A wafer dryer's door is both sealed and locked by one inflatable ring, which must press on the bowl's mouth with at least 700 N in all at 1.7 bar and hold the door by friction. It lies in a groove round a rigid plug on the door: the plug is 282 mm across, the groove 8 mm wide with a floor of 269 mm diameter, and nitrogen at 1.7 to 2.4 bar comes in through that floor, while the mouth round it has a smooth steel bore of 286 mm. Vented, the ring must stand clear of the bore so that the door can swing; it meets deionised water and nitrogen at up to 60 °C, may not shed particles, and 200 are needed a year.

Gas arrives through the groove's floor, so the ring can be a simple channel that is open toward it, with no closed tube and no valve stem. Pressure spreads its two lips against the groove's flanks and drives its back onto the bore.

- **Force:** with 1.5 mm walls the gas acts on a 5 mm wide band: 5 × π × 286 × 0.17 = 760 N.
- **Clearance:** vented, the ring measures 283.5 mm and stands 1.25 mm off the bore. To touch it, it grows by only 0.9%.
- **Lips:** they are 7.25 mm deep and reach the groove's floor. A bead 0.25 mm high on each is squeezed by the flanks, so that the first gas can't slip past before pressure builds up.
- **Fitting:** the ring stretches by 282 / 269, or 5%, to pass the plug's rim.

FKM stands the warmth and water. I compression-mould the ring, as 200 a year suit a tool of plain turned plates. Its outer edges have a 1.5 mm radius.

CAD program (CadQuery, mm):

```python
"""Door seal. A channel ring, open toward the groove's floor: gas presses its lips on the flanks and its back on the bowl ring. Drawn vented."""

import cadquery as cq

SEAL_D = 283.5
SEAL_ROOT_D = 269
SEAL_WIDE = 8
SEAL_WALL = 1.5
SEAL_BEAD = (0.25, 2)  # on each lip, squeezed by the groove's flanks: height, width


def turned(profile):
    """A closed profile of (diameter, z), revolved about z."""
    return (
        cq.Workplane("XZ")
        .polyline([(d / 2, z) for d, z in profile])
        .close()
        .revolve(360, (0, 0, 0), (0, 1, 0))
    )


high, wide = SEAL_BEAD
lip = [(SEAL_D - 2 * SEAL_WALL, SEAL_WALL), (SEAL_ROOT_D, SEAL_WALL), (SEAL_ROOT_D, -high), (SEAL_ROOT_D + wide, -high),
       (SEAL_ROOT_D + 2 * wide, 0), (SEAL_D, 0)]
seal = (
    turned(lip + [(d, SEAL_WIDE - z) for d, z in lip[::-1]])
    .edges("%CIRCLE")
    .edges(cq.selectors.RadiusNthSelector(-1))
    .fillet(SEAL_WALL)
)

result = seal
```
